Four upright pins, 1,600 a year, hold a steam steriliser's door to its frame: two are hinges, and two carry the rollers that the door's hooks grip. Each sits in a fork 45 mm high over its ears, which are 8 mm thick with 14 mm holes and leave a gap of 29 mm between them. At full steam pressure a hinge pulls sideways with 9.7 kN through a bronze-bushed tongue 25 mm high, and a hook with 8.6 kN through a turning roller of 14.1 mm bore, but over only 16 mm at mid-height; the pins go in from above, must neither fall out nor work upward, and come out again when the door is taken off.

Shear is small: 9,700 / (2 × 153 mm²) = 32 MPa. Bending decides. The ears' middles are 37 mm apart, and the hook's narrow pull gives the worst case, 4,300 N × (18.5 - 4) mm = 62 N m, or 234 MPa in a pin of 13.95 mm. Bushes and rollers turn on it as well, so it should be hard. Stainless 420, hardened and ground, gives both strength and a running surface, and does not rust beside a steam door.

The diameter leaves 0.05 mm in the 14 mm holes, so the pin slides in by hand and the door does not rattle.

A head 20 mm across and 3 mm high stops it on the upper ear. The shank is 51 mm long, 6 more than the fork, and below the lower ear it has a groove 12 mm across and 1.35 mm wide for a standard spring clip. The groove starts 45.8 mm under the head, so it lies outside the loaded length and leaves 0.8 mm of end play. A 1 mm chamfer finds the holes.

The model, in OpenSCAD:

```openscad
// Clevis pin.

$fn = 96;

FORK_H = 45;
PIN_D = 13.95;

HEAD_D = 20;
HEAD_H = 3;
CLIP_D = 12;  // groove for DIN 6799 size 12
CLIP_W = 1.35;
PIN_L = FORK_H + 6;
CLIP_Z = -FORK_H - 0.8 - CLIP_W;
CHAMFER = 1;

rotate_extrude()
    polygon([
        [0, -PIN_L],
        [PIN_D / 2 - CHAMFER, -PIN_L],
        [PIN_D / 2, -PIN_L + CHAMFER],
        [PIN_D / 2, CLIP_Z],
        [CLIP_D / 2, CLIP_Z],
        [CLIP_D / 2, CLIP_Z + CLIP_W],
        [PIN_D / 2, CLIP_Z + CLIP_W],
        [PIN_D / 2, 0],
        [HEAD_D / 2, 0],
        [HEAD_D / 2, HEAD_H - CHAMFER],
        [HEAD_D / 2 - CHAMFER, HEAD_H],
        [0, HEAD_H]
    ]);
```
